Laboratories refill their tip box by swapping one loaded piece: please design that piece. It holds 96 tips, 8 x 12 at 9 mm pitch, clicks into the box and lifts out by fingertips. In mm from the centre of its seat, z up, x the short way:

- Seat: a flat floor at z 0, in a recess 82.7 x 120.2 and 1.7 deep. The floor has a 7 mm hole under each tip.
- Tips: neck 4.8 across, with ribs out to 6.3 that stand on your piece. The mouths are 15.5 above the rib ends, and the lid's ceiling is at z 18.7.
- Floor slots at x 0: 10.6 wide, from y ±53.6 to ±56.2. The outer edge of each ends in a lip at z −7.2 that you can hook under.
- Finger pockets, 3.2 deep, lie beyond 45° lines through (±35.3, ±54.1).

Each tip in a row of twelve is pushed down with 10 N. The loaded piece is irradiated. We need 2 million a year, and customers discard it with the tips.

Since the floor backs it and it is thrown away, the deck can be a thin plate: 1.2 mm of injection-moulded PP, 82.1 x 119.6 mm, with 0.3 mm of play all round. Order a radiation-stabilised grade: irradiation turns plain PP brittle, and the legs must still bend after it.

The holes are 5.0 mm, which leaves a tip's neck 0.1 mm a side. They open to 5.5 mm on top as a lead-in, and the ribs still bear on a ring 0.4 mm wide.

A leg at each short end, 10 mm wide and 1 mm thick, drops into the floor's slot. Its barb reaches 0.9 mm past the slot's edge. Bent by that much over 7.9 mm, it strains 1.5 x 1 x 0.9 / 7.9² = 2.2%, which suits such a grade. The pointed foot finds the slot, and the barb's sloping top lets go on a firm pull. A 14 mm notch above each barb lets the tool reach it without a slide.

The corners are cut by 7.2 mm, so a fingertip gets down into the pocket and under the edge.

CAD program (CadQuery, mm):

```python
"""Deck, where it sits in the box: z = 0 is the bench under the box, and the deck's seat is at z = 38.3."""

from math import radians, tan
import cadquery as cq


def slope(height, angle=1):
    return height * tan(radians(angle))


ROWS, COLUMNS, PITCH = 8, 12, 9  # pitch 9 of multichannel pipettes
RACK_W = 87.5
RACK_L = 125
DECK_Z = 39.5
WALL, THIN, PLAY, DRAFT, RIB_DRAFT = 1.2, 1, 0.3, 1, 0.6
NOSE, LAND, ARM_PLAY, SLACK = 3, 0.3, 0.2, 0.1  # snap arms: lead and blunt end of the barb, play beside and over it
LEAD = 0.5
FLOOR_Z = DECK_Z - WALL
SKIRT_IN = THIN + PLAY
RECESS_IN = SKIRT_IN + 1.1
RIB_H = 6
BASE_H = FLOOR_Z - WALL
RIB_Z = BASE_H - RIB_H
DECK_W, DECK_L = RACK_W - 2 * (RECESS_IN + PLAY), RACK_L - 2 * (RECESS_IN + PLAY)
DECK_CUT, DECK_R, NOTCH_W, NOTCH_Y = 7.2, 1.5, 14, 56
DECK_HOLE = 5
LEG_W = 10
LEG_CATCH = 0.9
LEG_RAMP = 35
LEG_Z = RIB_Z - slope(LEG_CATCH, LEG_RAMP) - SLACK


def rib(points, width, parting):
    """An (x, z) profile whose flanks are drafted up and down from the parting level."""
    reach = 16
    wide, narrow = width / 2, width / 2 - slope(reach, RIB_DRAFT)
    flanks = (
        cq.Workplane("YZ", origin=(0, 0, parting))
        .polyline([(wide, 0), (narrow, reach), (-narrow, reach), (-wide, 0), (-narrow, -reach), (narrow, -reach)])
        .close()
        .extrude(RACK_L, both=True)
    )
    return cq.Workplane("XZ").polyline(points).close().extrude(width, both=True).intersect(flanks)


def spindle(profile):
    """A solid of revolution from (diameter, depth) pairs."""
    points = [(0, 0), *[(d / 2, -depth) for d, depth in profile], (0, -profile[-1][1])]
    return cq.Workplane("XZ").polyline(points).close().revolve(360, (0, 0, 0), (0, 1, 0))


def snap_arm(x, top, crest, catch, ramp, width):
    """An arm whose outer face hangs from (x, top), with a barb that lets go over a ramp, and a pointed foot."""
    face, barb, foot = x + SLACK, x + ARM_PLAY + catch, crest - NOSE
    return rib([(x - THIN, top), (face - THIN, foot), (face - THIN + LEAD, foot), (barb, crest - LAND), (barb, crest),
                (face, crest + slope(barb - face, ramp)), (x, top)], width, top)


plan = (
    cq.Sketch()
    .rect(DECK_W, DECK_L)
    .vertices()
    .chamfer(DECK_CUT)
    .reset()
    .push([(0, -DECK_L / 2), (0, DECK_L / 2)])
    .rect(NOTCH_W, DECK_L - 2 * NOTCH_Y, mode="s")
    .reset()
    .vertices()
    .fillet(DECK_R)
    .reset()
)
deck = cq.Workplane("XY", origin=(0, 0, FLOOR_Z)).placeSketch(plan).extrude(WALL, taper=DRAFT)

# Drafted holes with a lead-in
hole = spindle([(DECK_HOLE + LEAD, 0), (DECK_HOLE, LEAD), (DECK_HOLE + SLACK, WALL)]).val()
holes = (
    cq.Workplane("XY", origin=(0, 0, DECK_Z))
    .rarray(PITCH, PITCH, ROWS, COLUMNS)
    .eachpoint(lambda loc: hole.moved(loc))
)
deck = deck.cut(holes)

# A snap leg under each notch
leg = snap_arm(NOTCH_Y, FLOOR_Z, LEG_Z, LEG_CATCH, LEG_RAMP, LEG_W)
for angle in (90, 270):
    deck = deck.union(leg.rotate((0, 0, 0), (0, 0, 1), angle))

result = deck
```
